Needed: the larger half-shell of a touch-safe holder for a 10 x 38 fuse, 500 V DC, 120,000 a year. From the rail's face and middle: the rail is 35 wide with 1 mm lips, neighbours sit at 17.8 pitch, shoulders are 44 out and the nose is 45 wide. A cover closes the shell 5 right of the middle. At the lower lip slides a catch, 14 x 2.5, travelling 2.2 against a 3.2 mm spring 13 long. A carrier 14 wide swings 70 degrees about a point 19 down and 45 out; its hub is 11.6 long, bored 4.3, and its body sweeps radius 39.8. Clips of 0.8 strip lie 19.5 (lower) and 23.5 (upper) out, notched to 5 wide at 24.55 from the middle. Their M5 terminal cages, 12.4 wide and 10 long, sit at 30.5 and are tightened from the front to 2.5 N m.

Everything inside is laid in from one side, so the shell is a deep tray, 13.8 mm from the seam to its outer face, with a 1.6 mm side wall. I mould it in flame-retardant PA6, parted at the seam. Only the two 7 mm screwdriver holes need a slide.

Tightening a terminal twists its cage: 2.5 N m over 12.4 mm is about 200 N. The chamber is 10.4 long, so the cage soon bears on its end walls, and the outer one is 3.3 thick. Slots in the 1.5 mm bulkheads take the clips' notches and keep them in place.

The carrier turns on a moulded post, with a rivet through its middle that ties the cheeks together; three more rivets close the shell. An arc of radius 40.2 follows the carrier and hoods the upper clip. A sloping seat stops the swing at 70 degrees. A fixed hook takes the rail's upper lip, and a channel guides the catch at the lower one.

CAD program (build123d, mm):

```python
"""Holder case."""

from math import radians, tan
from build123d import *

FINE_DRAFT = 0.6  # small mouldings and slender cores
NOSE = 45
DEVICE_L = 78
FOOT = 5
RECESS = 35.3
HOOK_SLOT = 1.1
HOOK_REACH = 2
SHOULDER = 44
SHELL_W, SHELL_ROOM, RIB, PLAY = 8.8, 7.2, 1.5, 0.2
CHEEK_H = 62
HOOD_H = 67
GRIP_Z = 73
GRIP_Y = 7.5
PIVOT_Y, PIVOT_Z, PIVOT_D, HUB_W, CARRIER_SWING = -19, 45, 4.2, 12, 70
PIVOT = Pos(PIVOT_Y, PIVOT_Z)  # in the side view
GUIDE_R, PIP_ANGLE, PIP_BITE = 40.2, 19, 0.5
HEEL_R = NOSE / 2 + PIVOT_Y
CLIP_T = 0.8
NOTCH_W = 5
TOE_L = 2.2
CLIP_Z = (19.5, 23.5)
JAW_Y = (18.5, 13.5)
TOE_Y = (12, 9.7)
TERMINAL_Y, ACCESS_D, SEAM_X = 30.5, 7, 5
ROOF_T, MOUTH_W, MOUTH_H = 3.5, 7, 10  # roof and mouths keep a finger from the live screws and cages
SEAM = Plane.YZ.offset(SEAM_X)
CAGE_W = 8.8
CAGE_H = 9
CAGE_L = 10
CAGE_T = 1.8
BULKHEAD_Y = TERMINAL_Y - CAGE_L / 2 - PLAY - RIB / 2
RIVETS, RIVET_GRIP = [(-19, 10), (31, 5), (PIVOT_Y, PIVOT_Z), (19.4, 63.9)], 15
PEGS, PEG_D = [(y, SHOULDER - 2) for y in (-37, 37)], 1.8
CATCH_T = 2.5
LUG_Y = -22
SPRING_SEAT = -35
SPRING_L = LUG_Y - SPRING_SEAT
UP = (Align.CENTER, Align.CENTER, Align.MIN)
DOWN = (Align.CENTER, Align.CENTER, Align.MAX)


def device_outline(length, height):
    """Side view of a rail device: DIN foot with its fixed hook, and a back cut away so that it can tilt on."""
    end, lip = length / 2, RECESS / 2
    with BuildSketch() as outline:
        Polygon((-end, -FOOT), (-lip, -FOOT), (-lip, 0), (lip, 0), (lip, -HOOK_SLOT), (lip - HOOK_REACH, -HOOK_SLOT - 0.4),
                (lip - HOOK_REACH, -FOOT), (lip + 2, -FOOT), (lip + 4, -2.5), (end, -0.5), (end, height), (-end, height), align=None)
    return outline.sketch


def shell_outside(side):
    end, swing = NOSE / 2, radians(CARRIER_SWING)
    dip = SHOULDER - PIVOT_Z + HEEL_R * tan(swing / 2)
    with BuildPart() as block:
        with BuildSketch(SEAM) as view:
            Polygon((-end, SHOULDER), (end, SHOULDER), (end, HOOD_H), (GRIP_Y + 1.2, HOOD_H), (GRIP_Y, CHEEK_H), (-end, CHEEK_H), align=None)
            fillet([v for v in view.vertices() if abs(v.X) > end - 1 and v.Y > SHOULDER + 1], 3)
            add(device_outline(DEVICE_L, SHOULDER))
            # sloping seat on which the open carrier lands
            Polygon((-end, SHOULDER - dip), (-end, SHOULDER), (-end - dip * tan(swing), SHOULDER), align=None, mode=Mode.SUBTRACT)
        extrude(amount=side * SHELL_W - SEAM_X, taper=FINE_DRAFT)
    return block.part


def snap_pip(grow):
    """The ridge that holds the carrier shut, and its notch in the hood; flanks of 25 degrees"""
    with BuildSketch() as pip:
        with Locations(PIVOT * Rot(0, 0, PIP_ANGLE) * Pos(GUIDE_R + PIP_BITE + grow, 0)):
            Polygon((0, 0), (-1.5, 3.2), (-1.5, -3.2), align=None)
    return pip.sketch


def fuse_room():
    """Side view. Its upper wall is an arc about the pivot: it guides the fuse and hoods the upper clip"""
    inner, gap, roof = BULKHEAD_Y - RIB / 2, NOSE / 2 + PLAY, SHOULDER - ROOF_T
    low, high = (z + 2.1 for z in CLIP_Z)
    with BuildSketch() as room:
        with Locations(PIVOT * Rot(0, 0, 180)):
            Circle(GUIDE_R)
        Polygon((-inner, low), (-8, low), (6.3, high), (inner, high), (inner, GRIP_Z), (-gap, GRIP_Z), (-gap, roof), (-inner, roof),
                align=None, mode=Mode.INTERSECT)
        Polygon((14, HOOD_H - 5), (17, HOOD_H + 1), (14, HOOD_H + 1), align=None)  # lead-in for the fuse's end
        add(snap_pip(PLAY / 2))
        for way, z, toe, reach in zip((-1, 1), CLIP_Z, TOE_Y, (inner, 2 * JAW_Y[1] - TOE_Y[1])):
            # a well for the jaws; toe and tail lie in slots that hold the clip down
            for start, stop, height in ((toe, reach, 6), (toe - TOE_L - PLAY, inner, CLIP_T + 0.3)):
                with Locations((way * (start + stop) / 2, z - 0.1)):
                    Rectangle(stop - start, height, align=(Align.CENTER, Align.MIN))
    return room.sketch


side = -1

inner, end, roof, slot = BULKHEAD_Y - RIB / 2, DEVICE_L / 2 - RIB, SHOULDER - ROOF_T, PLAY - HOOK_SLOT
(low, high), drop, chamber = (z - RIB for z in CLIP_Z), CAGE_H + 1, CAGE_L + 2 * PLAY
with BuildPart() as shell:
    add(shell_outside(side))
    with BuildSketch(SEAM):
        # hollows behind the fuse room, with the rivet bosses, and behind its arc
        Polygon((-end, 4.4), (LUG_Y + 3.6, 4.4), (LUG_Y + 3.6, RIB), (19.5, RIB), (19.5, -1.2), (end, 1), (end, high - drop), (inner, high - drop),
                (inner, high), (6, high), (6, high + 1.8), (-8, low + 2), (-8, low), (-inner, low), (-inner, low - drop), (-end, low - drop), align=None)
        Polygon((18.9, 26), (inner, 26), (inner, 39), (22.3, 39), (21.2, 33.5), align=None)
        with Locations(RIVETS):
            Circle(2.8, mode=Mode.SUBTRACT)
        add(fuse_room())
        # channel of the rail catch, and its spring's pocket
        with Locations((-DEVICE_L / 2 - 1, slot)):
            Rectangle(24, CATCH_T + 2 * PLAY, align=(Align.MIN, Align.MAX))
        with Locations((SPRING_SEAT - 0.05, slot)):
            Rectangle(SPRING_L + 2.15, 3.8, align=Align.MIN)
    extrude(amount=side * SHELL_ROOM - SEAM_X, taper=FINE_DRAFT, mode=Mode.SUBTRACT)
    for way, z in zip((-1, 1), CLIP_Z):
        wall, mouth = DEVICE_L / 2 - TERMINAL_Y - chamber / 2, z + RIB - MOUTH_H / 2
        pockets = [(TERMINAL_Y, (roof + z - drop) / 2, chamber, roof - z + drop, CAGE_W + 2 * CAGE_T + 1),  # the cage's torque bears on the end walls
                   (end, mouth, 6, MOUTH_H, MOUTH_W),  # wire mouth
                   (BULKHEAD_Y, z + (CLIP_T + 0.1) / 2, 3, CLIP_T + 0.3, NOTCH_W + PLAY)]  # seat of the clip's notch
        for y, level, length, height, width in pockets if side < 0 else pockets[:1]:
            with BuildSketch(SEAM), Locations((way * y, level)):
                Rectangle(length, height)
            extrude(amount=side * width / 2 - SEAM_X, taper=FINE_DRAFT, mode=Mode.SUBTRACT)
        if side > 0:  # a tongue of the cover enters the mouth
            with Locations(((SEAM_X + MOUTH_W / 2) / 2, way * (DEVICE_L - wall) / 2, mouth)):
                Box(SEAM_X - MOUTH_W / 2, wall - PLAY, MOUTH_H - PLAY)
    with BuildSketch(SEAM), Locations(PEGS):  # the cover's pegs, and their holes in the case
        Circle(PEG_D / 2 - 0.03 * (side > 0))
    extrude(amount=side / 4 - 2.5, mode=Mode.ADD if side > 0 else Mode.SUBTRACT)
    with Locations((0, 0, SHOULDER)), GridLocations(0, 2 * TERMINAL_Y, 1, 2):
        Cylinder(ACCESS_D / 2, ROOF_T + 1, align=DOWN, mode=Mode.SUBTRACT)
    with Locations(Pos(side * HUB_W / 2, PIVOT_Y, PIVOT_Z) * Rot(0, 90 * side, 0)):  # the carrier turns on a post between the riveted cheeks
        Cylinder(PIVOT_D / 2 + 0.5, RIB, align=UP)
        if side < 0:
            Cone(PIVOT_D / 2 - 0.12, PIVOT_D / 2, HUB_W, align=DOWN)
    with Locations([Pos(side * SHELL_W, y, z) * Rot(0, 90 * side, 0) for y, z in RIVETS]):
        Hole(1.9, SHELL_W - RIVET_GRIP / 2)
        Cone(1.25, 1.05, RIVET_GRIP, align=DOWN, mode=Mode.SUBTRACT)

result = shell.part
```
